Twenty of these are needed a year to carry the forearm's roll drive at the end of a robot's upper arm, where weight counts, with grease inside. Take y along the roll axis and z up: a reducer seats on the face y = -181 (122 mm spigot 12 deep, eight M6 on 137) and turns with a 92 mm bevel gear behind it; a pinion cartridge drops in from z = 145 at x = 0, y = -125 (stem 46 mm, 81 long), its 128 mm case centred at x = -20, y = -140 and held by M6 at (0, -171) and (-34, -95); and a cable tube has its 47 mm seat from y = -67 to -55. The elbow's leg bolts to the face x = 46 with four M12 at y = -162 and -75, z = 96 and 128, and two 8 mm dowels at y = -140 and -97, z = 112, and passes 1,030 N m about x.

Aluminium keeps the arm's end light, and a sand casting forms the gear room with one plain core. The body is an eight-sided barrel, 149 mm across its upright flats, round a room that narrows from 115 to 109 mm for draft. A tower on top carries the pinion cartridge in a 46 mm bore, which opens into the room, and offers the flat side for the elbow's leg.

The leg's joint holds by friction: 4 screws × 40 kN × 0.15 × 46 mm = 1,100 N m, just above the 1,030 asked. The M12 threads are 27.5 mm deep, because aluminium threads need the length.

All fits lie on four sides, front, rear, top and +x, so the milling takes four directions. A pocket 34 mm deep hollows the tower's thick rear. Two M10 ports in the rear wall serve for filling and draining grease.

The part in CadQuery (millimetres):

```python
"""Roll housing."""

import math
import cadquery as cq

ELBOW_DROP = 250
REDUCER_FLANGE_T, REDUCER_BODY_D, REDUCER_BACK = 10, 122, 12
CASE_PCD, CASE_COUNT, CASE_M, CASE_LENGTH = 137, 8, 6, 20  # a circle of cap screws
TUBE_D, TUBE_SEAT_D, TUBE_SEAT_L = 48, 47, 12
LEAD_IN = 0.5
SEAL_LEAD_IN = (1.5, 2.6)  # out and deep, opening wider than a reducer's O-ring; 30 degrees, as the steepest chamfer mill cuts it
PITCH = {3: 0.5, 4: 0.7, 5: 0.8, 6: 1, 8: 1.25, 10: 1.5, 12: 1.75, 16: 2}
ELBOW_LEG_X = 46
LEG_SCREWS = [(y, z) for y in (-162, -75) for z in (-122, -154)]  # M12 at 40 kN, 130 MPa under their washers: friction alone holds 1,100 N m
LEG_DOWELS = [(-140, -138), (-97, -138)]
ROLL_HALF, ROLL_CHAMFER, ROLL_REAR, ROLL_FACE, ROLL_TOP, ROLL_ROOM_D, ROLL_WALL = 74.5, 30, -55, -181, 145, 112, 15
ROLL_SHAFT_AT = (0, -125)
STEM_D = 46
STEM_L = 81
LID_LONG_SCREWS = [(0, -171), (-34, -95)]


def polar(r, degrees, centre):
    return centre[0] + r * math.cos(math.radians(degrees)), centre[1] + r * math.sin(math.radians(degrees))


def oblong(w, h, r, centre):
    """The corner centres of a rounded rectangle."""
    return [(centre[0] + a * (w / 2 - r), centre[1] + b * (h / 2 - r)) for a, b in ((-1, -1), (1, -1), (1, 1), (-1, 1))]


def outline(centres, r, level):
    """A wire square to Y, rounded by r about each of its corner centres."""
    out = [math.degrees(math.atan2(b[1] - a[1], b[0] - a[0])) - 90 for a, b in zip(centres, centres[1:] + centres[:1])]
    corners = []
    for k, centre in enumerate(centres):
        sweep = (out[k] - out[k - 1]) % 360
        corners.append([polar(r, out[k - 1] + sweep * f, centre) for f in (0, 0.5, 1)])
    wire = cq.Workplane("XZ", origin=(0, level, 0)).moveTo(*corners[-1][2])
    for start, middle, end in corners:
        wire = wire.lineTo(*start).threePointArc(middle, end)
    return wire.close().val()


def tapered(centres, r, *stations):
    """An outline lofted through stations (level, growth): a cast form with its draft and chamfers."""
    return cq.Workplane(obj=cq.Solid.makeLoft([outline(centres, r + grow, level) for level, grow in stations], True))


def block(x, y, z):
    return cq.Workplane("XY", origin=(x[0], y[0], z[0])).box(x[1] - x[0], y[1] - y[0], z[1] - z[0], centered=False)


def turned(outside, plane="XY", origin=(0, 0, 0)):
    """A solid turned about the plane's y axis, from points (radius, height)."""
    points = [(0, outside[0][1]), *outside, (0, outside[-1][1])]
    return cq.Workplane(plane, origin=origin).polyline(points).close().revolve(360, (0, 0), (0, 1))


def pilot_hole(kind, d, depth):
    """Diameter and depth of the drilled hole under a thread or a reamed hole."""
    return (round(d - PITCH[d], 2), depth + 3 * PITCH[d]) if kind == "tap" else (d - 0.2, depth + 2)


def blind_holes(spots, kind, d, depth):
    """Cutters for tapped or reamed holes, down from the workplane at its points."""
    core, deep = pilot_hole(kind, d, depth)
    tip = deep + core / 2 * math.tan(math.radians(20))
    tool = (
        cq.Workplane("XZ")
        .polyline([(0, -tip), (core / 2, -deep), (core / 2, -depth), (d / 2, -depth), (d / 2, 0), (0, 0)])
        .close()
        .revolve(360, (0, 0), (0, 1))
        .val()
    )
    return spots.eachpoint(lambda loc: tool.moved(loc), True)


def thread_depth(m, length, grip):
    return math.ceil(length - grip + 1.6 * PITCH[m])


def under_elbow(spots):
    return [(y, z + ELBOW_DROP) for y, z in spots]


# An eight-sided barrel round the roll axis, under a tower for the pinion shaft
a, b = ROLL_HALF - 8, ROLL_HALF - ROLL_CHAMFER - 3
barrel = [(b, -a), (a, -b), (a, b), (b, a), (-b, a), (-a, b), (-a, -b), (-b, -a)]
tower = oblong(2 * ELBOW_LEG_X + 10, 100, 5, (0, ROLL_TOP - 46))
housing = tapered(barrel, 8, (ROLL_FACE, 0), (ROLL_REAR, -2.6)).union(tapered(tower, 5, (ROLL_FACE, 0), (ROLL_REAR, -2.6)))
housing = housing.cut(tapered(oblong(40, 56, 10, (-14, 104)), 10, (ROLL_REAR + 4, 0), (ROLL_REAR - 30, -1.2), (ROLL_REAR - 34, -5)))

# The cast room
room_r = ROLL_ROOM_D / 2 + 2
housing = housing.cut(turned([(room_r, ROLL_FACE - 4), (room_r - 3.5, ROLL_REAR - ROLL_WALL - 6), (room_r - 9, ROLL_REAR - ROLL_WALL)]))

# The top and the elbow's side of the tower
housing = housing.cut(block((-ROLL_HALF, ROLL_HALF), (ROLL_FACE - 1, ROLL_REAR + 1), (ROLL_TOP, ROLL_TOP + 5)))
housing = housing.cut(block((ELBOW_LEG_X, ROLL_HALF), (ROLL_FACE - 1, ROLL_REAR + 1), (ROLL_HALF + 2, ROLL_TOP + 1)))

# The reducer's seat and screws
seat_r = REDUCER_BODY_D / 2
out, deep = SEAL_LEAD_IN
housing = housing.cut(turned([(seat_r + out, ROLL_FACE), (seat_r, ROLL_FACE + deep), (seat_r, ROLL_FACE + REDUCER_BACK + 1)]))
case_screws = cq.Workplane("XZ", origin=(0, ROLL_FACE, 0)).polarArray(CASE_PCD / 2, 180 / CASE_COUNT, 360, CASE_COUNT)
housing = housing.cut(blind_holes(case_screws, "tap", CASE_M, thread_depth(CASE_M, CASE_LENGTH, REDUCER_FLANGE_T)))

# The tube's seat, with the wider bore behind it
bore_r, tube_r = TUBE_D / 2 + 3, TUBE_SEAT_D / 2
bore_end = ROLL_REAR - TUBE_SEAT_L
housing = housing.cut(
    turned([
        (bore_r, ROLL_REAR - ROLL_WALL - 1),
        (bore_r, bore_end),
        (tube_r, bore_end),
        (tube_r, ROLL_REAR - LEAD_IN),
        (tube_r + LEAD_IN, ROLL_REAR),
    ])
)

# The plugs in the rear wall
housing = housing.cut(cq.Workplane("XZ", origin=(0, ROLL_REAR, 0)).rarray(90, 1, 2, 1).circle(10 / 2).extrude(ROLL_WALL))

# The pinion shaft's seat and the lid's long screws
housing = housing.cut(
    turned(
        [(STEM_D / 2, ROLL_TOP - STEM_L - 16), (STEM_D / 2, ROLL_TOP - LEAD_IN), (STEM_D / 2 + LEAD_IN, ROLL_TOP)],
        "XZ",
        (*ROLL_SHAFT_AT, 0),
    )
)
top = cq.Workplane("XY", origin=(0, 0, ROLL_TOP))
housing = housing.cut(blind_holes(top.pushPoints(LID_LONG_SCREWS), "tap", 6, 15))

# The elbow leg's screws and dowels
leg = cq.Workplane("YZ", origin=(ELBOW_LEG_X, 0, 0))
housing = housing.cut(blind_holes(leg.pushPoints(under_elbow(LEG_SCREWS)), "tap", 12, 27.5))
housing = housing.cut(blind_holes(leg.pushPoints(under_elbow(LEG_DOWELS)), "ream", 8, 12))

result = housing
```
